A bush closes the rear of the guide tube in a spring-driven hardness tester. It guides a sliding catch tube, seats two springs and stops the collet. Measure from the guide tube's rear end face.

The guide tube is 10 mm outside and tapped M8 x 0.5 for 5.5 mm. The catch tube is 4.0 mm stainless and slides 27.5 mm, always dry. Its collet, with a 5.2 mm collar tapering to 4.8, must stop 6 mm ahead of the datum, held there by 5 N and sometimes snapping back. The impact spring, 5.8 inside and 6.6 outside, seats 4.5 mm ahead and must stay on the bush when the body in front is removed. The return spring, 7.8 inside and 9.2 outside, seats 2 mm behind the datum, pushes with 5 to 11 N and shortens to 20 mm. A tube of 10.2 mm bore slides over everything. Make 3,000 a year.

Dry sliding on stainless steel points to brass, and C360 turns cleanly in one piece.

The bore is 4.1 over a length of 21.5 mm. With 0.1 mm of play on the catch tube, that length keeps the tilt small. The front spigot is 6.1 across, 0.3 more than the impact spring's inside, so the end coil spreads and grips. It is 1.5 mm long, which puts its end exactly where the collet has to stop, while the spring seats on the shoulder behind it.

The M8 thread ends in a 0.9 mm relief so that the flange pulls up flat on the guide tube. The flange is 2 mm thick to place the return spring, and 9.8 across to pass inside the 10.2 bore. Behind it a 7.4 mm tail runs 13.5 mm into the return spring and keeps it straight, still shorter than the spring at full stroke. Outer edges at the spigot, thread and tail are broken 0.3.

The model, in build123d:

```python
"""Guide bush. z = 0 is the impact spring's seat, 4.5 ahead of the guide tube's rear end face; Z runs rearward."""

from build123d import *

RELIEF_W = 0.9
RELIEF_UNDER = 0.7
EDGE = 0.3
BUSH_THREAD = 8
SCREWED_IN = 4.5
BUSH_FLANGE_D, BUSH_FLANGE_L, BUSH_TAIL_D, BUSH_L, BUSH_BORE = 9.8, 2, 7.4, 20, 4.1
SPIGOT_D, SPIGOT_L = 6.1, 1.5  # spreads and grips the impact spring's end coil, and stops the collet ahead of it
CUT = Mode.SUBTRACT


def rod(d, z0, z1, mode=Mode.ADD):
    with Locations((0, 0, (z0 + z1) / 2)):
        Cylinder(d / 2, z1 - z0, mode=mode)


def rim(builder, d, z):
    """The circular edge of that diameter at that height."""
    return [e for e in builder.edges().filter_by(GeomType.CIRCLE) if abs(2 * e.radius - d) + abs(e.arc_center.Z - z) < 1e-4]


with BuildPart() as bush:
    rod(SPIGOT_D, -SPIGOT_L, 0)
    rod(BUSH_THREAD, 0, SCREWED_IN - RELIEF_W)
    rod(BUSH_THREAD - RELIEF_UNDER, SCREWED_IN - RELIEF_W, SCREWED_IN)
    rod(BUSH_FLANGE_D, SCREWED_IN, SCREWED_IN + BUSH_FLANGE_L)
    rod(BUSH_TAIL_D, SCREWED_IN, BUSH_L)
    chamfer(rim(bush, SPIGOT_D, -SPIGOT_L) + rim(bush, BUSH_THREAD, 0) + rim(bush, BUSH_TAIL_D, BUSH_L), EDGE)
    rod(BUSH_BORE, -SPIGOT_L, BUSH_L, CUT)

result = bush.part
```
